An electronics box of about 22 kg slides into a stand on a boat, and two pieces, one on each side, must fix it lengthwise. Each joins the box's flat side, 2.28 mm aluminium sheet, to the front of an upright plate that the box passes through. From the box's side, the plate's edge lies 25 mm outward. Its three M5 threads are 13 mm outward, at heights of -16, 0 and +16 mm. Allow the box's full weight, 220 N, along the sliding direction, shared by both sides. The joint to the box may not let water in. The box must come out again with hand tools. Make 80 a year.

The joint to the box must be strong and tight, so I weld it and put the removable joint at the plate. A weldable 5052 plate, 6.35 mm thick, is laser-cut to 24 × 48 mm; it stops 1 mm short of the upright's edge.

Each side takes 110 N, 13 mm from the weld. The bending stress there is 110 × 13 / (48 × 6.35² / 6) = 4.4 MPa in the plate. The box's sheet is the weaker section: if it takes the whole moment on one side of the weld, over the same 48 mm, it sees 110 × 13 / (48 × 2.28² / 6) = 34 MPa. 5052 softened by welding yields at about 65 MPa, so strength isn't the limit. The 48 mm length takes the three screws and spreads the load along the thin sheet.

The three 5.5 mm holes are drilled after welding, when their place relative to the box is final. The two outer corners are rounded by 4 mm; the welded edge stays straight. The outline is symmetrical, so one piece fits both sides.

The model, in FreeCAD:

```python
"""Case ear."""

import FreeCAD as App
import Part
from FreeCAD import Vector

CHEEK_T = 6.35
CLEAR = {3: 3.4, 4: 4.5, 5: 5.5, 6: 6.6, 8: 9}
BOX_W = 472
CASE_EAR = (24, 48)
EAR_SCREW_X = 249
EAR_SCREWS = (-16, 0, 16)


def holes(shape, d, points):
    return shape.cut([Part.makeCylinder(d / 2, CHEEK_T + 2, Vector(x, y, -1)) for x, y in points])


def round_corners(shape, r, where=lambda p: True):
    upright = [e for e in shape.Edges if e.BoundBox.ZLength > CHEEK_T / 2]
    return shape.makeFillet(r, [e for e in upright if where(e.CenterOfMass)])


width, height = CASE_EAR
part = Part.makeBox(width, height, CHEEK_T, Vector(0, -height / 2, 0))
part = round_corners(part, 4, lambda p: p.x > 1)
part = holes(part, CLEAR[5], [(EAR_SCREW_X - BOX_W / 2, z) for z in EAR_SCREWS])

result = part
Part.show(result)
```
